Two of these parts hold the ends of an upright worm that tilts a water cannon. The worm's axis runs 22.65 mm in front of a 6.35 mm aluminium plate, to which each part is fixed, and its 12 × 32 × 10 mm ball bearings start 35 mm above and below the wheel's axis. The bronze wheel, 112.4 mm across, turns 66.2 mm to the side of the worm. A gearmotor with a 38 mm square face and M4 screws on a 30 mm square hangs on the outer face of the lower part. The worm pushes outward with up to 1.4 kN. A cover leaves 22 mm in front of the worm's axis. 200 a year, kept dry and greased.

Thrust is the main load: 1.4 kN acts 22.65 mm from the plate and tries to tip the block outward. I put two M5 threads in its foot, in the middle of its 13 mm thickness. Prying over 6.5 mm gives 1.4 × 22.65/6.5 = 4.9 kN, or 2.4 kN a screw.

The bearing sits in a bore 10.1 mm deep that opens toward the worm, so the thrust lands on a solid shoulder. A 24 mm hole lets the worm's end through to the motor.

Only the two motor screws farthest from the plate are used. The other two would run into the foot's threads. The block is 38 mm wide, like the motor, and its near corner passes the wheel's teeth with about 2.5 mm.

Milled 6061 is stiff enough and easy to bore accurately. Since the motor holes are symmetrical, the same block serves above and below.

The model, in CadQuery:

```python
"""Worm block.

The origin is on the worm's axis, in the face where the bearing starts, 35 mm from the wheel's axis.
x points away from the plate, z away from the wheel's axis: up in the upper block, down in the lower.
"""

import cadquery as cq

T_PLATE = 6.35
PITCH = {3: 0.5, 4: 0.7, 5: 0.8, 6: 1, 8: 1.25, 10: 1.5, 12: 1.75, 20: 2.5}
LEAD_IN = 0.6
SIDES = (1, -1)  # toward +y and -y
N7 = 0.016
WORM_BEARING = (12, 32, 10)
GEARMOTOR_SQUARE = 15
BARREL_HALF = 50
GEAR_X = 79
COVER_X = BARREL_HALF + T_PLATE
BLOCK_BORE = WORM_BEARING[2] + 0.1
BLOCK_T = 13
BLOCK_HALF = 19


def blind_threads(body, face, origin, points, d, depth):
    """Tapped holes, with the core drilled two pitches further."""
    return (
        body.faces(face)
        .workplane(origin=origin)
        .pushPoints(points)
        .cboreHole(round(d - PITCH[d], 1), d, depth, depth + 2 * PITCH[d])
    )


foot = COVER_X - GEAR_X
piece = (
    cq.Workplane("XY", origin=(foot, 0, 0))
    .box(BLOCK_HALF - foot, 2 * BLOCK_HALF, BLOCK_T, centered=(False, True, False))
    .edges("|Z and >X")
    .fillet(4)
)

# Bearing seat, open through the block
piece = piece.faces("<Z").workplane(origin=(0, 0, 0)).cboreHole(24, WORM_BEARING[1] - N7, BLOCK_BORE)

# Chamfer on the mouth of the bore
piece = (
    piece.faces("<Z")
    .edges("%CIRCLE")
    .edges(cq.selectors.RadiusNthSelector(-1))
    .chamfer(LEAD_IN + N7 / 2)
)

piece = (
    piece.faces(">Z")
    .workplane(origin=(0, 0, 0))
    .pushPoints([(GEARMOTOR_SQUARE, s * GEARMOTOR_SQUARE) for s in SIDES])
    .hole(4)
)
piece = blind_threads(piece, "<X", (foot, 0, BLOCK_T / 2), [(y, 0) for y in (-13, 13)], 5, 7)

result = piece
```
